Inside the hollow base of a robot, a cable bundle of 25 mm must be held on the upright axis, below the point where it starts to twist. Design what carries its clamp. 1,500 a year.

Datum: the upright axis at the base's mounting face, z up. The base offers a machined seat facing down at z = 210, from x = −48 to 26 and y = 30 to 62 with corners of 10.5 mm. It has two M5 threads at x = −32 and −4, y = 46. The clamp is a bought cushioned clip, 12 mm wide, centred on the axis at z = 80. Its foot lies 15.3 mm from the bundle's centre, and its one M5 screw 20.5 mm to the side.

Above z = 100 keep a cylinder of 60 mm round the axis free, since the wires move there. Allow for a pull of 50 N in any direction. The space is dry, with some oil mist.

The seat is 130 mm above the clamp and off to one side, while the space round the axis must stay open. That gives an L with a flag at its foot: a flange under the seat, a mast beside the free cylinder, and a 30 mm high flag that reaches across to the clamp.

It is one piece of 5 mm S235, laser-cut and bent once at an inner radius of 5 mm. The thickness lets the clip's M5 thread be tapped straight into the flag, with no nut to hold inside the base.

Flange and mast are 24 mm wide and start at y = 34, so they clear the cylinder. A 10 mm radius eases the corner between mast and flag. A 50 N pull acts 125 mm below the flange: 6,250 N mm over a section modulus of 100 mm³ gives 63 MPa, well within S235. Zinc plating is enough against oil mist.

The model, in build123d:

```python
"""Harness hanger."""

import math
from collections import namedtuple
from build123d import *

Screws = namedtuple("Screws", "points size length grip")  # grip: from the joint face to the head


def polar(diameter, angles):
    return tuple((diameter / 2 * math.cos(math.radians(a)), diameter / 2 * math.sin(math.radians(a))) for a in angles)


def grid(us, vs):
    return tuple((u, v) for u in us for v in vs)


def box(u0, u1, v0, v1, radius):
    return ((u0, v0, radius), (u1, v0, radius), (u1, v1, radius), (u0, v1, radius))


PITCH = {3: 0.5, 4: 0.7, 5: 0.8, 6: 1, 8: 1.25, 10: 1.5, 12: 1.75, 14: 2, 16: 2}
CLEARANCE = {3: 3.4, 4: 4.5, 5: 5.5, 6: 6.6, 8: 9, 10: 11, 12: 13.5, 14: 15.5, 16: 17.5}
STOCK = 3  # on the machined faces of castings
DRILL_POINT = 140
BASE_CEILING = 207
BRACKET_THICK, BRACKET_BEND = 5, 5
BASE_CLIP_Z = 80
HANGER_SEAT, HANGER_Y = BASE_CEILING + STOCK, (34, 58)
HANGER_SCREWS = Screws(grid((-32, -4), (sum(HANGER_Y) / 2,)), 5, 12, BRACKET_THICK)
MAIN_BUNDLE = 25
CLIP_WALL, CLIP_FOOT = 2.8, 2
WAYS = {"+X": (1, 0, 0), "-X": (-1, 0, 0), "+Y": (0, 1, 0), "-Y": (0, -1, 0), "+Z": (0, 0, 1), "-Z": (0, 0, -1)}
ACROSS = {"X": ("+Y", "+Z"), "Y": ("+X", "+Z"), "Z": ("+X", "+Y")}


class Side(namedtuple("Side", "way level centre", defaults=[(0, 0)])):
    """A face square to an axis that looks along way; points on it are given in the other two axes, from its centre."""

    @property
    def out(self):
        return Vector(WAYS[self.way])

    def point(self, u=0, v=0, above=0):
        across, up = (Vector(WAYS[w]) for w in ACROSS[self.way[1]])
        return Vector(WAYS["+" + self.way[1]]) * self.level + across * (self.centre[0] + u) + up * (self.centre[1] + v) + self.out * above

    def plane(self, u=0, v=0, above=0):
        return Plane(self.point(u, v, above), x_dir=WAYS[ACROSS[self.way[1]][0]], z_dir=self.out)

    def place(self, u=0, v=0, above=0):
        return Location(self.plane(u, v, above))

    def raised(self, height):
        return self._replace(level=self.level + (height if self.way[0] == "+" else -height))

    def flipped(self):
        return self._replace(way=("-" if self.way[0] == "+" else "+") + self.way[1])


TOP = Side("+Z", 0)


def corner_arcs(outline):
    """Start, middle and end of each rounded corner."""
    points = [Vector(u, v) for u, v, _ in outline]
    arcs = []
    for k, (corner, (_, _, radius)) in enumerate(zip(points, outline)):
        back, on = (points[k - 1] - corner).normalized(), (points[(k + 1) % len(points)] - corner).normalized()
        half = math.radians(back.get_angle(on)) / 2
        middle = corner + (back + on).normalized() * radius * (1 / math.sin(half) - 1) if radius else corner
        arcs.append([(p.X, p.Y) for p in (corner + back * radius / math.tan(half), middle, corner + on * radius / math.tan(half))])
    return arcs


def wire_on(side, outline):
    arcs = [[side.point(*p) for p in arc] for arc in corner_arcs(outline)]
    edges = []
    for arc, following, (_, _, radius) in zip(arcs, arcs[1:] + arcs[:1], outline):
        if radius:
            edges.append(Edge.make_three_point_arc(*arc))
        edges.append(Edge.make_line(arc[2], following[0]))
    return Wire(edges)


def prism(side, outline, height):
    return Solid.extrude(Face(wire_on(side, outline)), side.out * height)


def round_body(side, profile):
    """A solid of revolution about the side's axis, through (radius, height above the side)."""
    plane = side.plane()
    section = Face(Wire.make_polygon([plane.origin + plane.x_dir * r + plane.z_dir * h for r, h in profile]))
    return Solid.revolve(section, 360, Axis(plane.origin, plane.z_dir))


class Holes(namedtuple("Holes", "name side points diameter depth kind pitch through point", defaults=["drilled", 0, 0, DRILL_POINT])):
    """Holes of one kind: drilled, flat (a counterbore), reamed or tapped; depth is that of the full diameter."""

    @property
    def drill(self):
        return {"tapped": round(self.diameter - self.pitch + 0.01, 1), "reamed": round(self.diameter - (0.2 if self.diameter < 13 else 0.5), 1)}.get(self.kind, self.diameter)

    @property
    def drilled_depth(self):
        return self.depth + {"tapped": 2 * self.pitch, "reamed": 1}.get(self.kind, 0)

    @property
    def tip(self):
        return 0 if self.kind == "flat" or self.drill > 25 else self.drill / 2 / math.tan(math.radians(self.point / 2))

    def cutters(self):
        profile = [(0, 0), (self.diameter / 2, 0), (self.diameter / 2, -self.depth)]
        if self.drill != self.diameter:
            profile += [(self.drill / 2, -self.depth), (self.drill / 2, -self.drilled_depth)]
        hole = round_body(TOP, [*profile, (0, -self.drilled_depth - self.tip)])
        return [self.side.place(*p) * hole for p in self.points]

    def threads(self):
        return [{"male": False, "d": self.diameter, "pitch": self.pitch, "from": list(self.side.point(*p)), "to": list(self.side.point(*p, -(self.through or self.depth)))}
                for p in self.points if self.kind == "tapped"]


def tapped(name, side, screws, through=0):
    """The threads for a set of screws, in the face that looks toward their heads."""
    pitch = PITCH[screws.size]
    return Holes(name, side, screws.points, screws.size, max(screws.length - screws.grip, through) + 2.5 * pitch, "tapped", pitch, through)


def machine(features):
    """Cuts the features from the part that is being built."""
    add([cutter for feature in features for cutter in feature.cutters()], mode=Mode.SUBTRACT)


HANGER_FACE = Side("-Z", HANGER_SEAT)


def clip_reach(bundle):
    """From the bundle in a P-clip to its screw."""
    return bundle / 2 + 8


def clip_screw(u, v, angle, bundle):
    """The screw of a P-clip whose bundle runs at this angle through u, v; it lies to the right of that way."""
    (du, dv), = polar(2 * clip_reach(bundle), [angle - 90])
    return Screws(((u + du, v + dv),), 5, 12, CLIP_FOOT)


Strip = namedtuple("Strip", "side path thickness radius length")  # path: the corners of one face; the metal lies to its left


def bent(strip):
    """A strip of one thickness with round square bends, standing on its side."""
    points = [Vector(*p) for p in strip.path]
    ways = [(b - a).normalized() for a, b in zip(points, points[1:])]
    near, far = [], []
    for point, come, go in zip(points, [ways[0], *ways], [*ways, ways[-1]]):
        bend = round(come.cross(go).Z)
        across = point + Vector(-come.Y - go.Y, come.X + go.X) * strip.thickness / (1 + come.dot(go))
        near.append((point.X, point.Y, abs(bend) * strip.radius + (bend > 0) * strip.thickness))
        far.append((across.X, across.Y, abs(bend) * strip.radius + (bend < 0) * strip.thickness))
    return prism(strip.side, near + far[::-1], strip.length)


def pierce(side, points, diameter, depth):
    with Locations(*[side.place(*point) for point in points]):
        Hole(diameter / 2, depth)


FLAG_HALF = 15
MAST_FILLET = 10
BRACKET_Y = MAIN_BUNDLE / 2 + CLIP_WALL
HANGER_FLAG_Y = -30
HANGER = Strip(Side("+Y", HANGER_FLAG_Y), ((BRACKET_Y + BRACKET_THICK, BASE_CLIP_Z - FLAG_HALF), (BRACKET_Y + BRACKET_THICK, HANGER_SEAT), (-40, HANGER_SEAT)),
               BRACKET_THICK, BRACKET_BEND, HANGER_Y[1] - HANGER_FLAG_Y)  # drawn at the flag's full width; mast and flange are cut back to 24 mm further on
BASE_CLIP_FACE = Side("-X", BRACKET_Y)
BASE_CLIP_SCREW = clip_screw(0, BASE_CLIP_Z, -90, MAIN_BUNDLE)._replace(length=8)
HANGER_THREADS = [tapped("clip screw", BASE_CLIP_FACE, BASE_CLIP_SCREW, BRACKET_THICK)]


def up(z):
    return Pos(0, 0, z)


with BuildPart() as hanger:
    add(bent(HANGER))
    add(prism(Side("+X", -50), box(HANGER_FLAG_Y - 20, HANGER_Y[0], BASE_CLIP_Z + FLAG_HALF, HANGER_SEAT + 20, MAST_FILLET), 80), mode=Mode.SUBTRACT)
    pierce(HANGER_FACE, HANGER_SCREWS.points, CLEARANCE[5], BRACKET_THICK + 1)
    machine(HANGER_THREADS)

result = hanger.part
```
